- Front end of a plug-in fan module: air inlet, handle, and the means to hold the module in its bay and free it with one hand, at 12 N or less per finger.
- Datum: its flat rear face, on the fan's axis. Four M3 screws on a 71.5 mm square stand 4.8 mm out of the stack behind.
- Seven lugs, 1.1 x 1.2 mm and 3 mm high, centre it: 37.1 mm from the axis on each side, 19.5 mm either way. The lower right place is empty.
- Bay: 83 mm square, sheet 1 to 2 mm, front face 20 mm ahead of the datum. Side windows, 10 mm square at mid-height, start at 18 mm.
- On the upper left screw's axis sits an M3 lock screw, head 6.8 mm, seated 21 mm ahead. Its pawl (2 mm thick, 8 mm reach) bears 16.2 mm ahead and swings from down to left, 2.2 mm into a slot in the bay's side wall. A 3 x 1 mm O-ring round the screw, behind its head, keeps the open lock from rattling and turning.
- An airflow tag, 14.4 x 7.4 mm, is glued into the middle of the front.
- Pull 70 N; at most 70 mm long; V-0; 50,000 a year.

Duct, handle and latches are one injection moulding in PC-ABS V0, which is tough enough to flex and saves separate springs.

Each lever is rooted near the front and runs 30.6 mm back to its barb, so it bends gently under a finger pad. The barb stands 2.5 mm into the window. Its face is raked by 34 degrees, more than the 31 degrees of its swing, so the 35 N on each side draws it in. Wings stop the lever at 7.5 degrees, just after the barb is free at 6.3.

A lip below the duct laps 3.5 mm over the bay's edge and sets the depth. The corner bosses take 6 mm heat-set inserts, which hold better than threads in plastic. The upper left boss also carries the lock screw's seat, with an open pocket for the pawl behind it. A rib fills the empty lug place, so the bezel fits one way only. Thin ribs stiffen the cheeks in place of thick walls, which would sink.

CAD program (FreeCAD, mm):

```python
"""Bezel."""

import FreeCAD as App
import Part
from FreeCAD import Vector
from math import cos, radians, sin, sqrt, tan

SIZE = 80
HOLE_PITCH = 71.5
HALF, CORNER = SIZE / 2, HOLE_PITCH / 2
WALL, DRAFT = 2, 0.75
INSERT_D = 4
DUCT, DUCT_R, DUCT_IN = 79.4, 3, 75.8
BOSS, BOSS_DEPTHS = 3.6, (22, 12, 22, 19.5)
FRONT, PARTING = -60, -20
PLAN = [(27, FRONT), (30, -29), (75, 6)]  # corners of the bar and a cheek, from above
BOW_R, CHEEK_R = 20.5, 25
SIDE = [(-64, 5.4), (-35.5, 8.4), (6, 100)]  # corners of a cheek's rim, from the side
SWEEP_R, RIM, RIM_R, EDGE_R = 26, 4.3, 1.6, 1.2
RIBS, RIB, RIB_END, RIB_CREST = (7.5, 12, 17, 22.5, 28), 1.2, -14.5, 36.6
LIP_DROP, LIP_FRONT, LIP_HEIGHT, RAMP_WIDTH = 5, -25.5, 24, 59
RAMP = [(PARTING + 1, -36.3), (LIP_FRONT - 1, -44.2), (LIP_FRONT - 1, -35), (PARTING + 1, -35)]
LIP_CORE_AT, LIP_CORE, LIP_CORE_DEPTH = (33.6, -41.6), (6, 2.4), 2.8
DIMPLE_AT, DIMPLE_R = (-25, -25.4, -38.4), 4.2  # the centre and radius of a hollow in the ramp
EAR_FACE = [(25.5, -59.5), (29.2, -50), (30.2, -40), (32.2, -31)]
EAR_SECTIONS = [(12, -59.2, 5.2, 7.3), (34, -57.4, 4.2, 6.8)]  # x, front, nose radius, half height
EAR_POCKET = (0, -56.7, 3.3, 5.9)
ROOT, PAD_END, TAIL, SLOT_END = -48.6, -26.7, -11.2, -9.8
LEVER_WIDTH, NECK_WIDTH, SLOT_WIDTH, PAD_R = 8.2, 7.6, 10.2, 1.5
SLOT = [(ROOT, SLOT_WIDTH), (-34, 12.2), (SLOT_END, 12.8)]  # y and width
LEAF = [(26.6, ROOT - 1), (28.5, -42), (31.5, -35.5)]  # the back of the part that bends, evenly strained
LEVER_BACK = [(31.7, -26), (37.5, -18.7), (37.7, TAIL)]
PAD = [(29.2, -50), (32, -38.5), (39.6, -28)]
PAD_FLOOR = [(21.5, FRONT), (28.8, -50), (31.5, -38.5), (36.3, -28)]
GRIP_FIRST, GRIP_PITCH, GRIP_RIB, GRIP_COUNT = -55.9, 2.95, 1, 10
LIP_TEETH, LIP_TOOTH = range(3, 8), 0.6
FLANK, CATCH, BARB, BARB_R, BARB_LAND = DUCT / 2, -18, 4.3, 18, 0.5  # 2.5 deep in the bay's window
HOOK_ROOT, RAKE = FLANK + 1, 34
NECK = [(HOOK_ROOT, CATCH - 0.1), (FLANK, CATCH - 0.3), (FLANK, -19.7), (HOOK_ROOT, -20.1), (HOOK_ROOT, -20.7), (32.4, -28.5)]
PIVOT, LATCH_TURN = (29.5, -42.3), 7.5  # the barb is free at 6.3 degrees and 7.5 N
STOP_Y, LEDGE_X, LEDGE_Z = (-34, -28.3), (26.5, 28.1), (4.25, 8.2)  # under the thumb
WING_SPAN, WING_X = 10.4, 33
TAG, TAG_SINK = (14.4, 7.4), 0.2
LOCK_SEAT, POCKET_FRONT, POCKET_BACK = -21, -16.2, -11.5
LOCK_BOSS, LOCK_WALL, SPOT_FACE = 4.7, 12, (3.7, 3.9, 6)
RELIEF, RELIEF_Z = [(-45, -18.6), (-37.4, -18.5), (-32.5, POCKET_FRONT + 0.2), (-45, POCKET_FRONT + 0.2)], 38.4
STUD_D = 3
RING_SEAT = (4.65, 1.4)
PAWL_WIDTH = 7.2
PAWL_REACH = 8
PAWL_PLAY = 0.15
LUG_AT = (37.1, 19.5)
AXIS_Z = HALF + LIP_DROP
SLOPE = tan(radians(DRAFT))
FORWARD = Vector(0, -1, 0)


def corners():
    return [(x, z) for x in (-CORNER, CORNER) for z in (-CORNER, CORNER)]


def mirrored(points):
    return points + [(-a, b) for a, b in reversed(points)]


def path(*points):
    """Straight edges from point to point."""
    return Part.makePolygon([Vector(*p) for p in points]).Edges


def arc(start, middle, end):
    return Part.Arc(Vector(*start), Vector(*middle), Vector(*end)).toShape()


def slab(outline, reach):
    """A plate that reaches as far below its outline on XY as above it."""
    return Part.Face(outline).extrude(Vector(0, 0, 2 * reach)).translated(Vector(0, 0, -reach))


def facing_front(shape, x=0, y=0, z=0):
    """Turn a shape so that its plan lies on XZ and its height runs to the front."""
    return shape.rotated(Vector(), Vector(1, 0, 0), 90).translated(Vector(x, y, z))


def facing_right(shape, x=0, y=0, z=0):
    """Turn a shape so that its plan lies on YZ and its height runs to the right."""
    return shape.rotated(Vector(), Vector(1, 1, 1), 120).translated(Vector(x, y, z))


def rounded_outline(points, radii, inset=0):
    """A closed, counterclockwise outline with a radius for each corner, or one so far inside it."""
    points = [Vector(*p) for p in points]
    bends = []
    for i, (point, radius) in enumerate(zip(points, radii)):
        back = (points[i - 1] - point).normalize()
        ahead = (points[(i + 1) % len(points)] - point).normalize()
        half = back.getAngle(ahead) / 2
        middle = (back + ahead).normalize()
        convex = 1 if ahead.cross(back).z > 0 else -1
        corner = point + middle * (convex * inset / sin(half))
        if radius:
            r = radius - convex * inset
            reach = r / tan(half)
            bends.append([corner + back * reach, corner + middle * (r / sin(half) - r), corner + ahead * reach])
        else:
            bends.append([corner])

    edges = []
    for i, bend in enumerate(bends):
        edges.append(Part.LineSegment(bends[i - 1][-1], bend[0]).toShape())
        if len(bend) == 3:
            edges.append(Part.Arc(*bend).toShape())
    return Part.Wire(edges)


def rounded_rect(width, height, radius, inset=0):
    x, y = width / 2, height / 2
    return rounded_outline([(-x, -y), (x, -y), (x, y), (-x, y)], [radius] * 4, inset)


def drafted_block(width, height, radius, length, draft):
    """A block that narrows by the draft along its length."""
    start = rounded_rect(width, height, radius)
    end = rounded_rect(width, height, radius, length * tan(radians(draft)))
    return Part.makeLoft([start, end.translated(Vector(0, 0, length))], True, True)


def flared_bars(places, width, height, length):
    """Bars that widen by the draft along their length and keep sharp corners."""
    bar = drafted_block(width, height, 0, length, -DRAFT)
    return Part.makeCompound([facing_front(bar, *place) for place in places])


def plan(inset=0):
    """Cheeks and bar from above."""
    radii = [BOW_R, CHEEK_R, 0]
    return rounded_outline(mirrored(PLAN), radii + radii[::-1], inset)


def nose(plan_inset=0, side_inset=0):
    """The solid outline of cheeks and bar, or a room so far inside it."""
    points = [(y, -z) for y, z in SIDE] + SIDE[::-1]
    side = rounded_outline(points, [0, SWEEP_R, 0] * 2, side_inset)
    return slab(plan(plan_inset), 2 * SIZE).common(facing_right(slab(side, SIZE)))


def duct_section(inset):
    """The air passage's outline with a boss in each corner, or one so far inside it."""
    boss = Vector(CORNER, CORNER, 0)
    x = DUCT_IN / 2 - DUCT_R
    fillet = Vector(x, CORNER - sqrt((BOSS + DUCT_R) ** 2 - (CORNER - x) ** 2), 0)
    to_wall, to_boss = Vector(1, 0, 0), (boss - fillet).normalize()
    near = [fillet + way * (DUCT_R - inset) for way in (to_wall, (to_wall + to_boss).normalize(), to_boss)]
    crest = boss - Vector(1, 1, 0).normalize() * (BOSS + inset)
    far = [Vector(p.y, p.x, 0) for p in reversed(near)]

    quarter = App.Rotation(Vector(0, 0, 1), 90)
    stops = near + [crest] + far
    edges = []
    for _ in range(4):
        following = [quarter.multVec(p) for p in stops]
        edges += [Part.Arc(*stops[i : i + 3]).toShape() for i in (0, 2, 4)]
        edges.append(Part.LineSegment(stops[-1], following[0]).toShape())
        stops = following
    return Part.Wire(edges)


def duct_room():
    """The air passage, with a boss in each corner, a wall beside the lock, and a rib in the empty lug place."""
    sections = [duct_section(0), duct_section(-FRONT * SLOPE).translated(Vector(0, 0, -FRONT))]
    room = facing_front(Part.makeLoft(sections, True, True))
    key_rib = flared_bars([lug_places()[0]], WALL, RIB, -FRONT)

    lock_y = POCKET_BACK + WALL
    lock_boss = Part.makeCone(LOCK_BOSS, LOCK_BOSS + 20 * SLOPE, 20, Vector(-CORNER, lock_y, CORNER), FORWARD)
    lock_wall = flared_bars([(-CORNER + (LOCK_BOSS + 1) / 2, lock_y, CORNER)], LOCK_BOSS + 1, LOCK_WALL, 20)
    return room.cut(key_rib).cut(lock_boss).cut(lock_wall)


def ear_section(x, front, radius, half):
    """A round nose that widens to the lips beside the lever."""
    y, z = front + radius + radius * cos(radians(108)), radius * sin(radians(108))
    return Part.Wire([
        arc((x, y, -z), (x, front, 0), (x, y, z)),
        *path(
            (x, y, z),
            (x, ROOT + 1.5, half),
            (x, SLOT_END, half + 2),
            (x, SLOT_END, 0),
            (x, SLOT_END, -half - 2),
            (x, ROOT + 1.5, -half),
            (x, y, -z),
        ),
    ])


def slot():
    """The window in which a lever lies. It widens outward and rearward."""
    sections = []
    for y, width in SLOT:
        near, far = width / 2, width / 2 + 30 * SLOPE
        outline = path((20, y, -near), (50, y, -far), (50, y, far), (20, y, near), (20, y, -near))
        sections.append(Part.Wire(outline))
    return Part.makeLoft(sections, True, True)


def grip_pockets(height):
    """The row of pockets between the grip ribs."""
    gap = GRIP_PITCH - GRIP_RIB
    gaps = Part.makeCompound([
        Part.makeBox(SIZE, gap, height, Vector(0, GRIP_FIRST + k * GRIP_PITCH - gap / 2, -height / 2))
        for k in range(GRIP_COUNT)
    ])
    outline = Part.Wire([
        arc(*PAD_FLOOR[1:]),
        *path(PAD_FLOOR[-1], (SIZE, PAD_FLOOR[-1][1]), (SIZE, FRONT), PAD_FLOOR[0], PAD_FLOOR[1]),
    ])
    return slab(outline, height / 2).common(gaps)


def ear():
    """The ribbed bulge that a finger pulls on, with its toothed lips."""
    outline = Part.Wire([
        arc(*EAR_FACE[1:]),
        *path(EAR_FACE[-1], (0, EAR_FACE[-1][1] + 1), (0, FRONT), EAR_FACE[0], EAR_FACE[1]),
    ])
    bulge = slab(outline, SLOT_WIDTH)
    strips = Part.makeCompound([
        Part.makeBox(
            HALF,
            GRIP_RIB,
            2 * SLOT_WIDTH,
            Vector(HALF / 2, GRIP_FIRST + (k + 0.5) * GRIP_PITCH - GRIP_RIB / 2, -SLOT_WIDTH),
        )
        for k in LIP_TEETH
    ])
    teeth = bulge.translated(Vector(LIP_TOOTH, 0, 0)).common(strips)
    envelope = Part.makeLoft([ear_section(*sizes) for sizes in EAR_SECTIONS], True)
    pockets = Part.Face(ear_section(*EAR_POCKET)).extrude(Vector(SIZE, 0, 0)).common(grip_pockets(2 * SLOT_WIDTH))
    return bulge.fuse(teeth).common(envelope).cut(pockets)


def pad_bounds():
    """The drafted sides and the rounded end of a lever's pad."""
    block = drafted_block(HALF, LEVER_WIDTH, PAD_R, 20, DRAFT)
    return facing_right(block, LEAF[0][0] - 1, PAD_END - HALF / 2, 0)


def lever():
    """A springy lever with its ribbed pad, the raked barb that enters the bay's window, and two wings that end its stroke."""
    bounds = pad_bounds()
    pad_outline = Part.Wire([
        arc(*LEAF),
        *path(LEAF[-1], LEVER_BACK[0], (PAD[-1][0], LEVER_BACK[0][1]), PAD[-1]),
        arc(*PAD[::-1]),
        *path(PAD[0], LEAF[0]),
    ])
    pad = slab(pad_outline, SLOT_WIDTH).common(bounds)

    sole = [(LEDGE_X[1] + (y - PIVOT[1]) * tan(radians(LATCH_TURN)), y) for y in STOP_Y]
    wing_points = [(WING_X, y) for y in STOP_Y] + sole[::-1]
    wings = slab(Part.Wire(path(*wing_points, wing_points[0])), WING_SPAN / 2).cut(bounds)

    tip, throat = FLANK + BARB, CATCH + (FLANK + BARB - HOOK_ROOT) * tan(radians(RAKE))
    neck_bounds = facing_right(drafted_block(-2 * FRONT, NECK_WIDTH, 0, 20, DRAFT), LEAF[0][0] - 1)
    start, end = Vector(FLANK, TAIL, 0), Vector(tip, CATCH + BARB_LAND, 0)
    chord = end - start
    sagitta = BARB_R - sqrt(BARB_R**2 - (chord.Length / 2) ** 2)
    crest = (start + end) * 0.5 + Vector(-chord.y, chord.x, 0).normalize() * sagitta
    arm_outline = Part.Wire([
        *path(
            (tip, CATCH + BARB_LAND),
            (tip, CATCH),
            (HOOK_ROOT, throat),
            *NECK,
            LEAF[-1],
            *LEVER_BACK,
            (FLANK, TAIL),
        ),
        Part.Arc(start, crest, end).toShape(),
    ])
    arm = slab(arm_outline, SLOT_WIDTH).common(neck_bounds)
    return arm.fuse(pad).fuse(wings).cut(grip_pockets(LEVER_WIDTH - 2 * RIB))


def ledges(outer, inner_z, front):
    """Four bars on the ribs beside the levers. The wings land on them."""
    x, z = (outer + LEDGE_X[0]) / 2, (LEDGE_Z[1] + inner_z) / 2
    places = [(a, STOP_Y[1], b) for a in (-x, x) for b in (-z, z)]
    return flared_bars(places, outer - LEDGE_X[0], LEDGE_Z[1] - inner_z, STOP_Y[1] - front)


def ribs():
    """Ribs that stiffen the cheeks from inside and run out on the duct's wall."""
    places = [(0, RIB_END, way * z) for z in RIBS for way in (1, -1)]
    comb = flared_bars(places, SIZE, RIB, RIB_END - FRONT)
    opening = facing_front(drafted_block(2 * RIB_CREST, SIZE, 0, RIB_END - FRONT, 2), 0, RIB_END + 1, 0)
    return comb.cut(opening.common(nose(RIM - 0.3, -1)))


def hollow():
    """All that is open inside the bezel: the duct, the mouth, and the grooves between the ribs."""
    return (
        nose(WALL, WALL)
        .fuse(nose(RIM, -RIM))
        .common(duct_room())
        .cut(ribs())
        .cut(ledges(WING_X, SLOT_WIDTH / 2, ROOT))
    )


def pawl_pocket():
    place = Vector(
        -CORNER + PAWL_WIDTH / 2 + PAWL_PLAY,
        (POCKET_FRONT + POCKET_BACK) / 2,
        CORNER - PAWL_REACH - 1 + 16 / 2,
    )
    pocket = drafted_block(16, POCKET_BACK - POCKET_FRONT, 0, 10, -DRAFT)
    pocket = pocket.rotated(Vector(), Vector(0, 1, 0), -90).translated(place)
    relief = Part.Face(Part.Wire(path(*RELIEF, RELIEF[0]))).extrude(Vector(0, 0, 3))
    return pocket.fuse(relief.translated(Vector(0, 0, RELIEF_Z)))


def lip_core():
    length, width = LIP_CORE
    r = width / 2
    x = length / 2 - r
    outline = Part.Wire([
        *path((-x, -r), (x, -r)),
        arc((x, -r), (x + r, 0), (x, r)),
        *path((x, r), (-x, r)),
        arc((-x, r), (-x - r, 0), (-x, -r)),
    ])
    return Part.Face(outline).extrude(Vector(0, 0, LIP_CORE_DEPTH))


def make_bezel():
    bezel = nose()
    rim = []
    for edge in bezel.Edges:
        box = edge.BoundBox
        if box.XLength > 0.01 and (box.YLength > 0.01 or box.YMin < FRONT + 0.01):
            rim.append(edge)
    bezel = bezel.makeFillet(RIM_R, rim)
    bezel = bezel.common(facing_front(drafted_block(DUCT, DUCT, DUCT_R, 1 - FRONT, -DRAFT)))
    sleeve = [face for face in bezel.Faces if face.BoundBox.YMax > -0.1]
    bezel = bezel.makeFillet(
        EDGE_R, [edge for face in sleeve for edge in face.Edges if edge.BoundBox.YMax < PARTING + 1]
    )

    # the lip that stops the module at the bay's sill
    lip = facing_front(
        drafted_block(DUCT + 0.4, LIP_HEIGHT, DUCT_R, PARTING - LIP_FRONT, DRAFT),
        0,
        PARTING,
        LIP_HEIGHT / 2 - AXIS_Z,
    ).common(slab(plan(), SIZE))
    for x, z in mirrored([LIP_CORE_AT]):  # cored from behind
        lip = lip.cut(facing_front(lip_core(), x, PARTING, z))
    bezel = bezel.fuse(lip)

    # the floor runs down to the lip
    ramp_bounds = facing_front(drafted_block(RAMP_WIDTH, 2 * AXIS_Z, DUCT_R, 8, -2), 0, PARTING + 1, 0)
    ramp = facing_right(slab(Part.Wire(path(*RAMP, RAMP[0])), HALF)).common(ramp_bounds)
    bezel = bezel.cut(ramp).cut(Part.makeSphere(DIMPLE_R, Vector(*DIMPLE_AT)))

    right_ear, right_slot, right_lever = ear(), slot(), lever()
    middle, across = Vector(0, 0, 0), Vector(1, 0, 0)
    bezel = bezel.fuse(right_ear).fuse(right_ear.mirror(middle, across))
    bezel = bezel.cut(hollow())
    bezel = bezel.cut(right_slot).cut(right_slot.mirror(middle, across)).cut(pawl_pocket())
    bezel = bezel.fuse(right_lever).fuse(right_lever.mirror(middle, across))
    bezel = bezel.fuse(ledges(LEDGE_X[1], LEDGE_Z[0], STOP_Y[0]))

    for (x, z), depth in zip(corners(), BOSS_DEPTHS):
        bezel = bezel.cut(
            Part.makeCone(INSERT_D / 2, INSERT_D / 2 - depth * SLOPE, depth, Vector(x, 0, z), FORWARD)
        )

    seat = Vector(-CORNER, LOCK_SEAT, CORNER)
    stud_hole = Part.makeCylinder(
        STUD_D / 2 + 0.15, 2 * (POCKET_FRONT - LOCK_SEAT), Vector(-CORNER, POCKET_FRONT, CORNER), FORWARD
    )
    ring_seat = Part.makeCylinder(RING_SEAT[0] / 2, RING_SEAT[1], seat, Vector(0, 1, 0))
    spot_face = Part.makeCone(*SPOT_FACE, seat, FORWARD)
    bezel = bezel.cut(stud_hole).cut(ring_seat).cut(spot_face)

    tag = Part.Face(rounded_rect(TAG[0] + 0.4, TAG[1] + 0.4, 1)).extrude(Vector(0, 0, TAG_SINK))
    return bezel.cut(facing_front(tag, 0, FRONT + TAG_SINK, 0)).removeSplitter()


def lug_places():
    """Lugs on the stack behind centre the bezel. The first place, on the right, stays empty as a key."""
    return [
        App.Rotation(FORWARD, 90 * k).multVec(Vector(LUG_AT[0], 0, way * LUG_AT[1]))
        for k in range(4)
        for way in (-1, 1)
    ]


result = make_bezel()
Part.show(result)
```
